- The link between shoulder and elbow joints of a robot arm; three 2.8 mm cables run inside.
- Datum: mouth of the shoulder's socket, axis along the link. Bore 136 mm for 15 mm, ramp to 134 mm, 24 mm deep. Twelve radial M6 screws 10 mm in, first 15° from a 6 mm dowel. Housing 150 mm across.
- Elbow's socket: mouth 377 mm along and 44 mm aside, axis parallel. Bore 106 mm for 14 mm, ramp to 104 mm, 22 mm deep. Eight radial M5 screws 9.5 mm in, first 22.5° from a 5 mm dowel. Housing 118 mm across.
- Dowels: square to the sidestep, on opposite sides. Seen from the shoulder with the sidestep upward, the shoulder's is on the left and the elbow's on the right.
- Cable plates at both ends: two M3 screws, 114 and 89 mm apart, in line with the dowels.
- Load: up to 800 Nm in a brake stop. Hosed down.
- The mill clears 300 mm; 300 links a year.

With 377 mm between mouths and a 44 mm sidestep, a straight tube would need special end pieces and more seals. One A356 sand casting on a single core does it all.

The body blends from 150 to 118 mm through round sections, with a 4.5 mm wall. Even the full 800 Nm at the slim end gives 800,000 / 43,900 mm³ = 18 MPa.

Both ends are spigots, 23.5 and 21.5 mm long. That is 0.5 mm short of the sockets' floors, so the link seats on its shoulders. Each tip steps down behind the screws and carries an O-ring groove.

Inside, the spigots are 100 and 78 mm across. The 18 and 14 mm walls keep the radial threads blind, so water at a screw can't get in.

The link is too tall to stand under the mill. It hangs past the table's edge in one fixture, and the second spigot is located from the first.

CAD program (CadQuery, mm):

```python
"""Upper arm."""

import math
import cadquery as cq

UPPER_ARM = 585
SEAM_FIT = 0.1
PRESS = 0.01
ORING_SQUEEZE = 0.18
GAP = 0.5  # each spigot ends this far short of its socket's floor
PITCH = {3: 0.5, 5: 0.8, 6: 1}
BAND_T = 0.5
BAND_GLUE = 0.05
SEAM_SINK = 0.5
ANCHOR_T = 1.5
ANCHOR_M = 3
LINK_ANCHOR_SCREW = 8
SIZES = dict(
    d=(150, 118),  # barrel and branch
    branch=(96, 73),  # centre to the branch's band
    band=(20, 19),
    lip=(0, 0),  # land beyond the band
    socket=(136, 106),  # H7
    socket_depth=(24, 22),
    screw_at=(10, 9.5),  # from the mouth
    ramp_at=(15, 14),
    seal_bore=(134, 104),  # H8
    oring=((130, 2), (100, 2)),  # greased
    oring_at=(20, 18.5),
    seam_screw=((12, 6, 16), (8, 5, 12)),  # count, thread, length
    link_anchor=(114, 89),  # between the screws of the anchor on a link's spigot
    dowel=((6, 12, 4), (5, 10, 3)),  # across, long, thread to pull it by
    pocket=(100, 78),  # inside every spigot; its wall keeps the seam's holes blind
)
UPPER_ROWS = [(0, 150), (0, 149), (-3, 146), (-7, 141), (-13, 136), (-21, 130), (-31, 124), (-40, 120), (-44, 118)]
LINK_WALL, LINK_LAND, LINK_TAPER = 4.5, 9, 26


def tan(angle):
    return math.tan(math.radians(angle))


class Size:
    pass


def joint_size(column):
    """One column of SIZES, with the stations along the module's axis that follow from it."""
    j = Size()
    (j.d, j.branch, j.band, j.lip, j.socket, j.socket_depth, j.screw_at, j.ramp_at, j.seal_bore, j.oring, j.oring_at,
     j.seam_screw, j.link_anchor, j.dowel, j.pocket) = [values[column] for values in SIZES.values()]
    j.r, j.neck = j.d / 2, j.band + j.lip
    j.mouth = j.branch + j.neck
    j.seat_r = j.r - BAND_T - BAND_GLUE
    return j


LARGE, MIDDLE = map(joint_size, range(2))


def bevelled(corners):
    """An (r, z) outline in which a corner given as (r, z, size) is chamfered."""
    points = []
    for k, corner in enumerate(corners):
        if len(corner) == 2:
            points.append(corner)
            continue
        for other in (corners[k - 1], corners[(k + 1) % len(corners)]):
            share = corner[2] / math.dist(corner[:2], other[:2])
            points.append(tuple(a + (b - a) * share for a, b in zip(corner[:2], other[:2])))
    return points


def turned(corners):
    return cq.Workplane("XZ").polyline(bevelled(corners)).close().revolve(360, (0, 0, 0), (0, 1, 0))


def angles(count):
    return [180 / count + k * 360 / count for k in range(count)]


def radial(radius, turns, z):
    """Places on a cylinder, each with its +z pointing outward."""
    outward = cq.Location((radius, 0, z)) * cq.Location((0, 0, 0), (0, 1, 0), 90)
    return [cq.Location((0, 0, 0), (0, 0, 1), a) * outward for a in turns]


def tap_drill(m):
    return math.floor((m - PITCH[m]) * 10 + 0.5) / 10 if m > 3 else m - PITCH[m]


def drill_depth(m, depth):
    return math.ceil(2 * (depth + 1.6 * PITCH[m])) / 2


def tapped(m, depth):
    """A blind tapped hole from z = 0 downward, with its pilot and drill point."""
    r, floor = tap_drill(m) / 2, drill_depth(m, depth)
    return turned([(0, 1), (m / 2, 1), (m / 2, -depth), (r, -depth), (r, -floor), (0, -floor - r / tan(59))])


def drilled(d, depth):
    return turned([(0, 1), (d / 2, 1), (d / 2, -depth), (0, -depth - d / 2 / tan(59))])


def thread_depth(m, engaged):
    return math.ceil(2 * (engaged + 1.5 * PITCH[m])) / 2


def seam_places(j, radius):
    return radial(radius, angles(j.seam_screw[0]), j.screw_at)


def seam_grip(j):
    """From the top of a seam screw or dowel to the spigot."""
    return j.seat_r - SEAM_SINK - j.socket / 2


def groove_w(j):
    return 1.35 * j.oring[1]


def groove_d(j):
    return round(j.seal_bore - 2 * (1 - ORING_SQUEEZE) * j.oring[1], 1)


def spigot_outline(j, length):
    """The outside of a spigot from its root to its tip, with the O-ring's groove."""
    r, tip, root, half = (j.socket - SEAM_FIT) / 2, (j.seal_bore - SEAM_FIT) / 2, groove_d(j) / 2, groove_w(j) / 2
    return [(r, 0), (r, j.ramp_at), (tip, j.ramp_at + r - tip), (tip, j.oring_at - half), (root, j.oring_at - half), (root, j.oring_at + half),
            (tip, j.oring_at + half), (tip, length, 0.3)]


def dowel_depth(j):
    return round(j.dowel[1] - seam_grip(j) + 0.6, 1)


def seam_thread(j):
    return thread_depth(j.seam_screw[1], j.seam_screw[2] - seam_grip(j))


def spigot_cuts(j):
    """The seam screws' blind threads and the dowel's seat."""
    thread = tapped(j.seam_screw[1], seam_thread(j)).val()
    seat = drilled(j.dowel[0] - PRESS, dowel_depth(j)).val()
    return [*[thread.moved(at) for at in seam_places(j, j.socket / 2)],
            seat.moved(radial(j.socket / 2, [0], j.screw_at)[0])]


UPPER_L = UPPER_ARM - LARGE.mouth - MIDDLE.mouth
UPPER_ENDS = [(LARGE, cq.Location((0, 0, 0), (0, 1, 0), 180)), (MIDDLE, cq.Location((0, UPPER_ROWS[-1][0], UPPER_L)))]


def stations(rows, start, end):
    return [(start + k * (end - start) / (len(rows) - 1), *row) for k, row in enumerate(rows)]


UPPER_STATIONS = stations(UPPER_ROWS, 0, UPPER_L)


def link_form(rows, wall=0):
    """A loft through round sections; with a wall, the room inside, narrower where the link runs aside."""
    sections = []
    for k, (z, y, d) in enumerate(rows):
        before, after = rows[max(k - 1, 0)], rows[min(k + 1, len(rows) - 1)]
        lean = (after[1] - before[1]) / (after[0] - before[0]) if 0 < k < len(rows) - 1 else 0
        sections.append(cq.Workplane("XY", origin=(0, y, z)).ellipse(d / 2 - wall, d / 2 - wall * math.hypot(1, lean)).val())
    return cq.Workplane(obj=cq.Solid.makeLoft(sections))


def spigot_length(j):
    return j.socket_depth - GAP


def link_room(rows, ends):
    """The cored room of a link, narrowing into each end's bore."""
    room = link_form(rows, LINK_WALL)
    for j, seam in ends:
        r = j.pocket / 2
        collar = turned([(r, 1), (r, -LINK_LAND), (j.r - LINK_WALL + 2, -LINK_TAPER), (j.r + 4, -LINK_TAPER), (j.r + 4, 1)])
        bore = turned([(0, -1), (r, -1), (r, j.socket_depth + 1), (0, j.socket_depth + 1)])
        room = room.cut(collar.val().moved(seam)).union(bore.val().moved(seam))
    return room


def link_anchor_thread():
    return thread_depth(ANCHOR_M, LINK_ANCHOR_SCREW - ANCHOR_T)


def link_spigot(j):
    length = spigot_length(j)
    spigot = turned([(0, 0), *spigot_outline(j, length), (0, length)])
    for tool in spigot_cuts(j):
        spigot = spigot.cut(tool)
    for x in (j.link_anchor / 2, -j.link_anchor / 2):
        spigot = spigot.cut(tapped(ANCHOR_M, link_anchor_thread()).translate((x, 0, length)))
    return spigot


arm = link_form(UPPER_STATIONS)
for j, seam in UPPER_ENDS:
    arm = arm.union(link_spigot(j).val().moved(seam))
arm = arm.cut(link_room(UPPER_STATIONS, UPPER_ENDS))

result = arm
```
